The left member of a chest's base frame carries the case's left side and shows as a moulding round its foot. Measure from the frame's outer front corner and underside. The frame is 528 mm deep; the case's side, 20 mm thick, stands 18 mm in from the edge with its underside at 14 mm. The moulding turns the front corner at the same section, and there it must stay below the drawer sill at 34 mm. A rear rail, 70 wide and 14 thick, joins the inner edge, centred 493 mm back.

Feet 20 mm thick meet it from below, flush outside, each with a tongue 8 thick and 7 high along its inner face. A 40 mm square block behind the front foot, centred 40 mm in from both edges, takes up to 980 N. Screws of 3.5 × 30 go up into the case 58 mm in, at 167, 305 and 443 mm back. The case is fixed at the front and moves up to 3 mm each way at the rearmost screw. 60 a year.

The case shrinks and swells along this piece's grain, where the piece itself hardly moves, so fixed screws would split one or the other. Each of the three screws passes through a countersunk slot that allows 4 mm either way, against the 3 mm needed.

The piece is stained oak, mitred on the saw and routed. A ledge 70 wide and 14 thick carries the case. The side overlaps the foot's block by 18 × 40 mm, of which the mitre leaves about 560 mm² on this piece, so 980 N gives at most 1.8 MPa straight through the ledge, with no bending to speak of. Outside, three rounded beads step up 7.5 mm at a time to 32 mm, 2 mm under the drawer sill, and stop 0.5 mm short of the case.

A groove below, 8.2 wide and 7 deep, takes the feet's tongues. The front mitre and the joint with the rear rail each get a slot for a No. 10 biscuit, which lines up the faces and adds glue area where end grain holds poorly.

The part in OpenSCAD (millimetres):

```openscad
// Left moulding. Screwed through slots, so that the case can shrink toward the front.

$fn = 96;

DEPTH = 510;
LEDGE_T = 14;
BOTTOM_T = 20;
BOTTOM_EDGE_W = 80;
BOTTOM_BOARDS = 3;
BACK_T = 16;
FIT = 0.2;
BISCUIT_R = 50;
BISCUIT_DEPTH = 10;
BISCUIT_T = 4;
PLINTH = 18;
BEADS = 3;
BEAD_RISE = 7.5;
BEAD_R = 5;
BELOW_SILL = 2;  // the lowest drawer clears the top bead
BRACKET_T = 20;
FRAME_W = 70;
REAR_RAIL_W = 70;
TONGUE_T = 8;
TONGUE_H = 7;
MITRE_BISCUIT = 46;
CASE_PLAY = 0.5;
BASE_SCREW_IN = 40;
BASE_SLOT = 8;
LONG_SCREW = [3.5, 30, 4, 2.4];
INNER_D = DEPTH - BACK_T;
BOARD_W = (INNER_D - BOTTOM_EDGE_W) / BOTTOM_BOARDS;
BOARD_Y = [for (k = [0 : BOTTOM_BOARDS - 1]) BOTTOM_EDGE_W + k * BOARD_W];
BASE_D = DEPTH + PLINTH;
MOULDING_H = LEDGE_T + BOTTOM_T - BELOW_SILL;
eps = 0.01;

// The lens that the slotting cutter leaves in two boards that meet along x.
module biscuit() {
    rise = BISCUIT_R - BISCUIT_DEPTH;
    linear_extrude(BISCUIT_T, center = true)
        intersection() {
            translate([0, rise]) circle(BISCUIT_R, $fn = 360);
            translate([0, -rise]) circle(BISCUIT_R, $fn = 360);
        }
}

module moulding_section() {
    step = PLINTH / BEADS;
    noses = [for (k = [0 : BEADS - 1]) [k * step, MOULDING_H - (BEADS - 1 - k) * BEAD_RISE]];
    polygon([
        [FRAME_W, 0],
        for (k = [0 : BEADS - 1]) each [
            [noses[k].x, k == 0 ? 0 : noses[k - 1].y],
            for (a = [180 : -360 / $fn : 90])
                [noses[k].x + BEAD_R + BEAD_R * cos(a), noses[k].y - BEAD_R + BEAD_R * sin(a)]
        ],
        [PLINTH - CASE_PLAY, MOULDING_H],
        [PLINTH - CASE_PLAY, LEDGE_T],
        [FRAME_W, LEDGE_T]
    ]);
}

// From x = 0, mitred there: three beads round a ledge that the case stands on, grooved below for the brackets.
module base_moulding(length) {
    difference() {
        rotate([90, 0, 90])
            linear_extrude(length)
                moulding_section();

        // groove
        translate([-eps, BRACKET_T - TONGUE_T / 2 - (TONGUE_T + FIT) / 2, -TONGUE_H])
            cube([length + 2 * eps, TONGUE_T + FIT, 2 * TONGUE_H]);

        // mitre
        translate([0, 0, -eps])
            linear_extrude(MOULDING_H + 2 * eps)
                polygon([[-eps, -eps], [FRAME_W + eps, FRAME_W + eps], [-eps, FRAME_W + eps]]);

        translate([MITRE_BISCUIT, MITRE_BISCUIT, LEDGE_T / 2])
            rotate(45)
                biscuit();
    }
}

// Slot along x, BASE_SLOT between the centres of its ends.
module slot(h, r1, r2) {
    hull()
        for (x = [-BASE_SLOT / 2, BASE_SLOT / 2])
            translate([x, 0, 0])
                cylinder(h = h, r1 = r1, r2 = r2);
}

d = LONG_SCREW[0];
clear = LONG_SCREW[2];
screws = [for (y = BOARD_Y) [PLINTH + y + BOARD_W / 2, PLINTH + BASE_SCREW_IN]];

mirror([1, 0, 0])
    difference() {
        base_moulding(BASE_D);

        translate([BASE_D - REAR_RAIL_W / 2, FRAME_W, LEDGE_T / 2])
            biscuit();

        for (p = screws)
            translate([p.x, p.y, -eps]) {
                slot(LEDGE_T + 2 * eps, clear / 2, clear / 2);
                slot(d - clear / 2 + eps, d + eps, clear / 2);
            }
    }
```
